- Guards a 34 mm cable conduit in an open trough along a welding robot's lower arm, and carries two things that hold or guide the conduit.
- Datum: centre of the arm's lower joint; z runs up the arm, x to its front.
- Arm: a flat rim with M5 threads at (x, z) = (−94, 162), (48, 172), (−94, 370), (30, 368), (−94, 580) and (33, 568).
- Arm edges at the rim: straight at x = −104.2 behind, but milled back to x = −103 from about z = 382 to 468, as a seat for cable clips; in front a hollow arc of 2,001.8 mm radius about (2040, 440).
- Conduit clamp: M5 screws pass through cover and clamp at (−31, 184) and (19, 184).
- Slide plate inside the cover: M5 at (−43, 528) and (7, 528).
- The conduit must leave freely below z = 140 and above z = 600.
- Spatter, dust; the arm swings at 200°/s.
- Quantity: 600 a year.

The rim is flat, so the cover can be flat too: one laser-cut blank of 2 mm DC01, powder coated, with no bends. Steel stands up to spatter where a plastic cover would melt.

The outline follows the arm. The rear edge is straight, 1.2 mm inside the arm's own and flush with it at the seat for cable clips, and the front edge is an arc of 2,002 mm about the same centre, so nearly flush. On a true casting no edge overhangs by more than the screws' play of 0.25 mm, too little to catch a sleeve or cable. From z = 150 to 594 it covers the trough and leaves both ends open for the conduit.

All ten holes are 5.5 mm. Six hold the cover to the rim. Two pass the long clamp screws, whose heads bear on the sheet, so the cover also closes the clamp. The last two hold the slide plate. The blank is about 159 by 444 mm and weighs about 1 kg.

The part in build123d (millimetres):

```python
"""Arm cover. Here y runs up the arm, and z outward from its rim."""

import math
from build123d import *

CLEAR = {3: 3.4, 4: 4.5, 5: 5.5, 6: 6.6, 8: 9, 10: 11, 12: 13.5, 16: 18}


def polar(r, angle, centre=(0, 0)):
    return centre[0] + r * math.cos(math.radians(angle)), centre[1] + r * math.sin(math.radians(angle))


def ring(pcd, count, start=0, centre=(0, 0)):
    return [polar(pcd / 2, start + 360 * k / count, centre) for k in range(count)]


CLAMP_SPAN = 50
COVER_T = 2
ARM_COVER = [(50, 166, 6), (2040, 440, -2002), (37, 588, 6), (-97, 584, 6), (-97, 156, 6)]
ARM_COVER_SCREWS = [(-94, 580), (33, 568), (-94, 370), (30, 368), (-94, 162), (48, 172)]
ARM_CLAMP = (-6, 184)
SLIDE_SCREWS = ring(CLAMP_SPAN, 2, 0, (-18, 528))
ARM_CLAMP_SCREWS = ring(CLAMP_SPAN, 2, 0, ARM_CLAMP)


def outline(circles):
    """The face inside a string laid round the circles."""
    if len(circles) == 1:
        x, y, r = circles[0]
        return Face(Wire.make_circle(r, Plane((x, y, 0))))
    spans = []
    for (x0, y0, r0), (x1, y1, r1) in zip(circles, circles[1:] + circles[:1]):
        out = math.degrees(math.atan2(y1 - y0, x1 - x0) - math.acos((r0 - r1) / math.hypot(x1 - x0, y1 - y0)))
        spans.append((polar(r0, out, (x0, y0)), polar(r1, out, (x1, y1)), polar(1, out + 90)))
    edges = []
    for (start, end, heading), following in zip(spans, spans[1:] + spans[:1]):
        edges += [Edge.make_line(start, end), Edge.make_tangent_arc(end, heading, following[0])]
    return Face(Wire(edges))


def flat_piece(circles, thickness, *holes):
    """A blank with sets of holes, each (diameter, spots)."""
    with BuildPart() as piece:
        with BuildSketch():
            add(outline(circles))
            for d, spots in holes:
                with Locations(*spots):
                    Circle(d / 2, mode=Mode.SUBTRACT)
        extrude(amount=thickness)
    return piece.part


result = flat_piece(ARM_COVER, COVER_T, (CLEAR[5], ARM_COVER_SCREWS + ARM_CLAMP_SCREWS + SLIDE_SCREWS))
```
